A 7.95 mm stainless shaft drives each track of a pool cleaner, and beside its pinion it needs a plain bearing that runs in pool water without grease. The bearing drops into a plastic seat 14 mm across and 7.8 mm deep, with a keyway 2.8 mm wide that reaches 8.2 mm from the axis; the pinion's face turns 1.9 mm outside the seat's mouth. In a jam the shaft presses sideways with about 90 N, it normally turns at 103 rpm, and 60,000 bearings are needed a year.

Acetal runs on stainless steel with water as its only lubricant, and it moulds to size in one shot.

The bore is 8.2 mm, which leaves 0.25 mm of play for water and for small errors of alignment. Its plain length is 7.9 mm, so 90 N gives 90 / (7.95 x 7.9) = 1.4 MPa. The surface moves at only 0.04 m/s.

The body is 13.9 mm across and tapers slightly, so it slips into the seat by hand. A key 2.4 mm wide stops it from turning with the shaft. An 18 mm flange, 1.5 mm thick, rests on the seat's mouth, keeps the bush from going in too far, and leaves 0.4 mm to the pinion. Both ends of the bore are chamfered to lead the shaft in.

CAD program (build123d, mm):

```python
"""Shaft bush."""

import math
from build123d import *

DRAFT = 0.7
BUSH_PLAY, BUSH_D, BUSH_L, BUSH_FLANGE, BUSH_KEY = 0.25, 14, 7, (18, 1.5), 2.4
SHANK_D = 7.95


def face(points, plane=Plane.XY):
    return plane * Face(Wire.make_polygon([(u, v, 0) for u, v in points]))


def ruled(*faces):
    return Solid.make_loft([f.outer_wire() for f in faces], True)


def spun(points):
    """A ring or a body turned about z from its half section (r, z)."""
    return Solid.revolve(face(points, Plane.XZ), 360, Axis.Z)


def oblong(w, l, r, z=0):
    corners = Wire.make_polygon([(-w / 2, -l / 2, z), (w / 2, -l / 2, z), (w / 2, l / 2, z), (-w / 2, l / 2, z)])
    return Face(corners).fillet_2d(r, corners.vertices()) if r > 0 else Face(corners)


def slab(w, l, r, z0, z1, draft=DRAFT):
    """A block with round corners: w by l at z0, narrower toward z1."""
    lean = abs(z1 - z0) * math.tan(math.radians(draft))
    return ruled(oblong(w, l, r, z0), oblong(w - 2 * lean, l - 2 * lean, max(r - lean, 0.3) if r else 0, z1))


shaft = SHANK_D

bore, r, (flange, thick) = (shaft + BUSH_PLAY) / 2, BUSH_D / 2 - 0.05, BUSH_FLANGE
with BuildPart() as bush:
    add(spun([(bore + 0.3, -thick), (flange / 2, -thick), (flange / 2, 0), (r, 0), (r - 0.07, BUSH_L - 0.6), (r - 0.45, BUSH_L), (bore + 0.3, BUSH_L), (bore, BUSH_L - 0.3), (bore, 0.3 - thick)]))
    add(Pos(BUSH_D / 2, 0) * slab(2, BUSH_KEY, 0, -0.1, BUSH_L - 1))

result = bush.part
```
